Two air-operated valves, one in the roughing line and one in the foreline of a plasma etcher, each need a body that turns the flow by 90 degrees and gives the closing disc its seat. Heights are from the outlet face, a KF40 joint on the axis: a 38.1 mm side tube of 304L joins at 65, the 52 mm disc shuts at 44 on a ring of 36 x 3.5 mm and lifts by 24, a bellows 36 mm across runs from the disc up to an 88 mm bonnet at 141, and the bonnet brings a 61 x 2.6 mm O-ring and an actuator with four M4 threads on a 78 mm circle. The actuator's spring shuts with 600 N, also against atmosphere from the outlet; the pumped gas contains fluorine compounds, and 40 bodies are needed a year.

The body is round except for the side hole, so I turn and bore it from 304L bar and mill that hole; 40 a year don't pay for a casting pattern.

The outlet is a KF40 flange on a 38.1 mm neck with a 35 mm bore. At 44 mm the bore opens to 58, and the step between them is the seat. The disc's ring touches it at about 39.5 mm, clear of the edge. The side hole starts 2 mm above, so it doesn't cut the seat.

The 58 mm bore leaves 3 mm round the disc. With a 3 mm wall, atmosphere gives only 0.101 × 64 / (2 × 3) = 1.1 MPa. From below it lifts the shut disc with 0.101 × π/4 × 39.5² = 124 N, against the spring's 600.

The top flange is 88 x 6 mm. Its screws go up from below, and on the 78 mm circle their heads clear the 64 mm body by 3.5 mm. Each carries 600 / 4 = 150 N. The bonnet's seal groove lies inside them.

The model, in OpenSCAD:

```openscad
// Angle valve body.

$fn = 180;
eps = 0.01;

CLEAR_M4 = 4.5;
GROOVE_DEPTH = 0.75;  // of an O-ring's cord
GROOVE_WIDTH = 1.3;   // of an O-ring's cord
CF_BORE = 35;
KF40_D = 55;
KF40_RECESS = 41.2;
ROUGH_D = 38.1;
VALVE_A = 65;
VALVE_D = 64;
VALVE_BORE = 58;
VALVE_SEAT = 44;
VALVE_TOP = 141;
VALVE_FLANGE = 88;
VALVE_SEAL = [61, 2.6];
VALVE_SCREWS = circle_of(78, 4, 45);
VALVE_FLANGE_T = 6;

function polar(r, angle) = [r * cos(angle), r * sin(angle)];

function circle_of(d, n, start = 0) =
    [for (k = [0 : n - 1]) polar(d / 2, start + 360 * k / n)];

// The profile of a KF flange with its face on z = 0, from the bore out and up the tube.
function kf_flange(outer, recess, tube, bore, length) = [
    [bore, 2.5],
    [recess, 2.5],
    [recess, 0],
    [outer, 0],
    [outer, 3],
    [tube, 3 + (outer - tube) / 2 * tan(15)],
    [tube, length]
];

module drill(d, z0, z1, spots = [[0, 0]]) {
    for (p = spots)
        translate([p[0], p[1], z0 - eps])
            cylinder(d = d, h = z1 - z0 + 2 * eps);
}

// A profile of (diameter, z), revolved about z.
module turned(profile) {
    rotate_extrude()
        polygon([for (p = profile) [p[0] / 2, p[1]]]);
}

// A face groove for an O-ring (bore, cord), from the face at z downward.
module seal_groove(ring, z) {
    bore = ring[0];
    cord = ring[1];
    outer = bore + 2 * GROOVE_WIDTH * cord;
    floor_z = z - GROOVE_DEPTH * cord;
    turned([[bore, z + eps], [outer, z + eps], [outer, floor_z], [bore, floor_z]]);
}

neck = kf_flange(KF40_D, KF40_RECESS, ROUGH_D, CF_BORE, 26);

difference() {
    turned(concat(neck, [
        [VALVE_D - 6, 26],
        [VALVE_D, 29],
        [VALVE_D, VALVE_TOP - VALVE_FLANGE_T],
        [VALVE_FLANGE, VALVE_TOP - VALVE_FLANGE_T],
        [VALVE_FLANGE, VALVE_TOP],
        [VALVE_BORE, VALVE_TOP],
        [VALVE_BORE, VALVE_SEAT],
        [CF_BORE, VALVE_SEAT]
    ]));
    seal_groove(VALVE_SEAL, VALVE_TOP);
    drill(CLEAR_M4, VALVE_TOP - VALVE_FLANGE_T, VALVE_TOP, VALVE_SCREWS);
    rotate([90, 0, 0])
        drill(ROUGH_D + 0.1, -VALVE_D, 0, [[0, VALVE_A]]);
}
```
